On a router's cross carriage, the moving end of a cable chain has to be held up behind the beam, and this arm reaches back to it from the carriage's rear face. That face has two M8 threads one above the other; with heights counted from a line 20 mm below the lower thread, they stand at 20 and 55 mm, and the chain's steel end channel, 96 mm long and 106 mm wide front to rear, must rest at 174 mm with its middle 321 mm behind the face and 18 mm to the right of the threads. Chain and cables load it with about 100 N, including the jerk of starts and stops at 2 m/s², in a dusty shop; 150 arms are made a year.

The chain's end lies behind and above its fixing, so the plain answer is an L bent from one strip. I use S235, 60 × 10 mm, with a 12 mm inside radius. The upright is 174 mm high to put the channel at its height, and the arm is 366 mm long, which carries all but the last 8 mm of the channel's width. At 60 mm wide, the left edge of the arm lines up with the channel's left end, despite the 18 mm offset.

Beside the upper screw hole, 100 N × 321 mm on a section modulus of 850 mm³ gives 38 MPa. Arm and upright together let the end dip by about 2 mm, which a cable chain does not notice.

Two 9 mm holes take the M8 screws; the upper one holds about 600 N against tipping. They are drilled after bending, so the fold's spread does not move them. The channel is welded to the arm's top.

The part in build123d (millimetres):

```python
"""Chain arm."""

import math
from collections import namedtuple
from functools import cache
from build123d import *

FRONT = (0, -1, 0)
BOTH = (-1, 1)
Tube = namedtuple("Tube", "w h wall r")
Rail = namedtuple("Rail", "w h waist hole head sink stack gap block_w body_w flange block_l steel_l along across thread deep")
Holes = namedtuple("Holes", "kind size at way depth seat blind", defaults=(0, False))


def grid(xs, ys, zs):
    return [(x, y, z) for x in xs for y in ys for z in zs]


PITCH = {4: 0.7, 5: 0.8, 6: 1, 8: 1.25, 10: 1.5, 16: 2, 20: 2.5}
CLEARANCE = {4: 4.5, 5: 5.5, 6: 6.6, 8: 9, 10: 11, 12: 12.5, 16: 17.5}
COUNTERBORE = {5: 9.5, 6: 11, 8: 14}
COUNTERSINK, DRILL_POINT, RUN_OUT = 2.24, 118, 3  # ISO 10642 head over thread size; degrees; pitches drilled past a blind thread
GANTRY_Y = 1080
RAIL_25 = Rail(23, 22, 16.6, 7, 11, 9, 36, 5.5, 70, 47, 14, 84, 58, 45, 57, 8, 14)
BEAM = Tube(200, 250, 8, 20)
BEAM_FRONT = GANTRY_Y - BEAM.w / 2
BEAM_BACK = GANTRY_Y + BEAM.w / 2
X_STRIP = (40, 20)
X_SEAT = BEAM_FRONT - X_STRIP[1]
CHAIN_W = 90
CHAIN_H = 44
SADDLE_T = 3
TRAY = (130, 50)
X_CHAIN_AT = (197, BEAM_BACK + TRAY[0] / 2, 1594)
ARM_W = 60
ARM_T = 10
ARM_BOTTOM = 1395
ARM_SCREWS = (20, 55)
PLATE_T = 20
CARRIAGE_Y = X_SEAT - RAIL_25.stack - PLATE_T
ARM_H, ARM_L = X_CHAIN_AT[2] - CHAIN_H / 2 - SADDLE_T - ARM_BOTTOM, X_CHAIN_AT[1] + CHAIN_W / 2 - CARRIAGE_Y - PLATE_T
ARM_HOLES = [Holes("pass", 8, grid([0], [ARM_T], ARM_SCREWS), FRONT, ARM_T)]


def facing(at, z, x=None):
    return Location(Plane(at, z_dir=z) if x is None else Plane(at, x_dir=x, z_dir=z))


def round_bar(d, z0, z1, mode=Mode.ADD):
    with Locations((0, 0, (z0 + z1) / 2)):
        Cylinder(d / 2, abs(z1 - z0), mode=mode)


def bore(d, z0, z1):
    round_bar(d, z0, z1, Mode.SUBTRACT)


def point_height(d):
    return d / 2 / math.tan(math.radians(DRILL_POINT / 2))


def drill(table):
    """Cuts the holes of a table; threads are plain, at their major diameter."""
    top = (Align.CENTER, Align.CENTER, Align.MAX)
    for h in table:
        d = CLEARANCE[h.size] if h.kind in ("pass", "sunk", "cone") else h.size
        with Locations(*[facing(p, -Vector(h.way)) for p in h.at]):
            bore(d, 0, -h.depth)
            if h.kind == "sunk":
                bore(COUNTERBORE[h.size], 0, -h.seat)
            if h.kind == "cone":
                rim = COUNTERSINK * h.size / 2 + h.seat
                Cone(d / 2, rim, rim - d / 2, align=top, mode=Mode.SUBTRACT)
            if h.blind:
                core, floor = d - PITCH[h.size], h.depth + RUN_OUT * PITCH[h.size]
                bore(core, -h.depth, -floor)
                with Locations((0, 0, -floor)):
                    Cone(0, core / 2, point_height(core), align=top, mode=Mode.SUBTRACT)


Fold = namedtuple("Fold", "plane path t r length")  # bent sheet: the middle line of its section, thickness, inside radius, length about the plane


def folded(fold):
    """The section of a bent sheet."""
    points = [Vector(p) for p in fold.path]
    ways = [(b - a).normalized() for a, b in zip(points, points[1:])]
    normals = [Vector(-w.Y, w.X) for w in ways]
    mitres = [normals[0], *((a + b) / (1 + a.dot(b)) for a, b in zip(normals, normals[1:])), normals[-1]]
    sides = {s: [p + m * (s * fold.t / 2) for p, m in zip(points, mitres)] for s in BOTH}
    with BuildSketch(fold.plane) as sketch:
        with BuildLine():
            Polyline(*sides[-1], *reversed(sides[1]), close=True)
        make_face()
        for k, (a, b) in enumerate(zip(ways, ways[1:]), 1):
            for s in BOTH:
                fillet(sketch.vertices().sort_by_distance(sides[s][k])[0], fold.r if s * a.cross(b).Z > 0 else fold.r + fold.t)
    return sketch.sketch


def bent_piece(fold, table=()):
    with BuildPart() as piece:
        extrude(folded(fold), fold.length / 2, dir=fold.plane.z_dir, both=True)
        drill(table)
    return piece.part


ARM_FOLD = Fold(Plane.YZ, [(ARM_T / 2, 0), (ARM_T / 2, ARM_H - ARM_T / 2), (ARM_L, ARM_H - ARM_T / 2)], ARM_T, 12, ARM_W)


@cache
def make_chain_arm():
    return bent_piece(ARM_FOLD, ARM_HOLES)


result = make_chain_arm()
```
